- Gives the installer a place to write or print a port mark of at least 15 x 6 mm on the side of a network socket.
- The side is white plastic, flat over about 22 x 9 mm. Seams between two mouldings, a window of 4.1 x 2.1 mm and a notch at the front edge cross it.
- The socket passes through a panel opening ahead of this area, and its neighbour may stand less than 3 mm away, so the part may hardly add to the width.
- Handled during installation, then left indoors for years.
- One on each socket: 1,000,000 a year.

A mark on a flat side with little room beside it calls for a thin film, not a moulded plate. Self-adhesive white PET, 0.1 mm thick, adds next to nothing to the width and is stiff enough to bridge the seams and the small openings.

It measures 21 x 7.3 mm, which holds the 15 x 6 mm mark with a margin all round. The corners have a radius of 0.8 mm, so that they lift less easily under a thumb and the waste strips cleanly from the roll after die-cutting. It is left blank for the installer.

The part in FreeCAD (millimetres):

```python
"""Label."""

import FreeCAD as App
import Part
from FreeCAD import Vector

LABEL_L = 21
LABEL_H = 7.3
LABEL_T = 0.1
LABEL_R = 0.8

label = Part.makeBox(LABEL_L, LABEL_H, LABEL_T)
upright_edges = [
    e
    for e in label.Edges
    if abs(e.tangentAt(e.FirstParameter).dot(Vector(0, 0, 1))) > 0.999
]
result = label.makeFillet(LABEL_R, upright_edges)

Part.show(result)
```
